To make a target vehicle pass for an armoured one, dummy vision blocks stand in a row on its sloping steel shoulders, four a side and 308 mm apart. Take the flank's outer face and the deck's top as datum. The shoulder's surface starts at the flank, 47 mm below the deck, and rises inward at 41 degrees to 2 mm below the deck, 52 mm in. Nothing may stick out past the flank or above the deck, where straps and crates pass. Each block shows two glued-in, lens-shaped panes outward, about 52 x 15 mm, 62 mm apart and 30 mm below the deck. It carries no load but stands in rain, and 320 are needed a year.

The job is looks, so the block should be light and cheap: one piece of 1.5 mm S235, laser-cut and bent three times. A top, an outer face and two end flaps make a hollow wedge, and the shoulder itself closes the back and bottom.

It is 130 mm long, which takes both panes with some 8 mm of face beyond each. The outer face stands 1 mm inside the flank and the top 12 mm below the deck, so straps slide past. The top is about 38 mm deep and the face 33 mm high, and both end on the slope, where they are welded.

The lens windows are cut in the same laser pass, in the face for the panes and again in the top. So are the small round holes and narrow slots of both surfaces. The end flaps stop short of the face, which leaves the corners open and the bends simple. The block is painted with the hull, and the panes are glued in afterwards.

The model, in FreeCAD:

```python
"""Shoulder block, drawn as on the right side. X runs aft from the block's middle, Y outward from the vehicle's middle and Z up
from the floor: the flank's outer face lies at Y = 430 and the deck's top at Z = 528."""

import math
import FreeCAD as App
import Part
from FreeCAD import Vector

HULL_T, TRIM_T = 2, 1.5  # sheet thicknesses
BAND_Y = 428
BAND_Z = (397, 480)
LEDGE_Y = 377
LEDGE_Z = 524
BLOCK_L = 130
BLOCK_Y = 429
BLOCK_Z = 516
WINDOW, WINDOW_X, WINDOW_Y, WINDOW_Z = (54, 15), 31, 411, 498

SHOULDER_RUN = (BAND_Y - LEDGE_Y) / (LEDGE_Z - BAND_Z[1])
SHOULDER_OUT = Vector(0, 1, SHOULDER_RUN).normalize()


def shoulder_y(z, out=0):
    return BAND_Y - (z - BAND_Z[1]) * SHOULDER_RUN + out / SHOULDER_OUT.y


def shoulder_z(y, out=0):
    return BAND_Z[1] + (shoulder_y(BAND_Z[1], out) - y) / SHOULDER_RUN


def polygon(*points):
    return Part.Face(Part.makePolygon([Vector(p) for p in points + points[:1]]))


def arc(*points):
    return Part.Arc(*[Vector(x, y, 0) for x, y in points]).toShape()


def window():
    """A lens of two arcs with rounded tips."""
    half, rise, tip = WINDOW[0] / 2 + 2, WINDOW[1] / 2, 2.5
    radius = (half ** 2 + rise ** 2) / (2 * rise)
    drop = radius - rise  # from the lens's middle to an arc's centre
    centre = math.sqrt((radius - tip) ** 2 - drop ** 2)
    scale = radius / (radius - tip)
    x, y = centre * scale, drop * (scale - 1)  # where arc and tip meet
    return Part.Face(Part.Wire([
        arc((-x, y), (0, rise), (x, y)),
        arc((x, y), (centre + tip, 0), (x, -y)),
        arc((x, -y), (0, -rise), (-x, -y)),
        arc((-x, -y), (-centre - tip, 0), (-x, y)),
    ]))


def slot(length, width):
    """A slot along X, of that overall length."""
    r = width / 2
    x = length / 2 - r
    return Part.Face(Part.Wire([
        Part.makeLine(Vector(-x, r, 0), Vector(x, r, 0)),
        arc((x, r), (x + r, 0), (x, -r)),
        Part.makeLine(Vector(x, -r, 0), Vector(-x, -r, 0)),
        arc((-x, -r), (-x - r, 0), (-x, r)),
    ]))


def cutter(faces):
    """The openings, from Z = 0 down through the sheet."""
    return Part.makeCompound([face.extrude(Vector(0, 0, -TRIM_T)) for face in faces])


half, foot, back = BLOCK_L / 2, shoulder_z(BLOCK_Y - TRIM_T, HULL_T), shoulder_y(BLOCK_Z - TRIM_T, HULL_T)
near, far = BLOCK_Y - 2 * TRIM_T, shoulder_y(BLOCK_Z - 10, HULL_T)
bend = 2 * TRIM_T  # outside radius
side, under, low = half - bend, BLOCK_Z - TRIM_T, BLOCK_Z - bend

top = Part.makeBox(2 * side, BLOCK_Y - bend - back, TRIM_T, Vector(-side, back, under))

# flange along the outer edge
flange = Part.makeBox(BLOCK_L, TRIM_T, low - foot, Vector(-half, BLOCK_Y - TRIM_T, foot))
y = BLOCK_Y - bend
flange_bend = polygon((-side, y, under), (side, y, under), (side, y, BLOCK_Z), (-side, y, BLOCK_Z)).revolve(
    Vector(0, y, low), Vector(-1, 0, 0), 90)

# ends
end = polygon((half, far, low), (half, near, low), (half, near, shoulder_z(near, HULL_T)), (half, far, BLOCK_Z - 10)).extrude(
    Vector(-TRIM_T, 0, 0))
end_bend = polygon((side, far, under), (side, near, under), (side, near, BLOCK_Z), (side, far, BLOCK_Z)).revolve(
    Vector(side, 0, low), Vector(0, 1, 0), 90)
ends = [end, end_bend] + [s.mirror(Vector(0, 0, 0), Vector(1, 0, 0)) for s in (end, end_bend)]

block = top.multiFuse([flange_bend, flange] + ends).removeSplitter()

# the same openings in the flange and the top
openings = [window().translated(Vector(x, 0, 0)) for x in (-WINDOW_X, WINDOW_X)]
for x in (-(BLOCK_L - 18) / 2, (BLOCK_L - 18) / 2):
    for y in (-8, 8):
        openings.append(Part.Face(Part.Wire(Part.makeCircle(2, Vector(x, y, 0)))))
openings.append(slot(21, 3).rotated(Vector(0, 0, 0), Vector(0, 0, 1), 90))
openings = cutter(openings)
outward = App.Placement(Vector(0, BLOCK_Y, WINDOW_Z), App.Rotation(Vector(1, 0, 0), -90))
block = block.cut(openings.transformed(outward.toMatrix()))
block = block.cut(openings.translated(Vector(0, WINDOW_Y, BLOCK_Z)))

slots = cutter([slot(46, 3).translated(Vector(x, 0, 0)) for x in (-WINDOW_X, WINDOW_X)])
block = block.cut(slots.translated(Vector(0, back + 5, BLOCK_Z)))

result = block
Part.show(result)
```
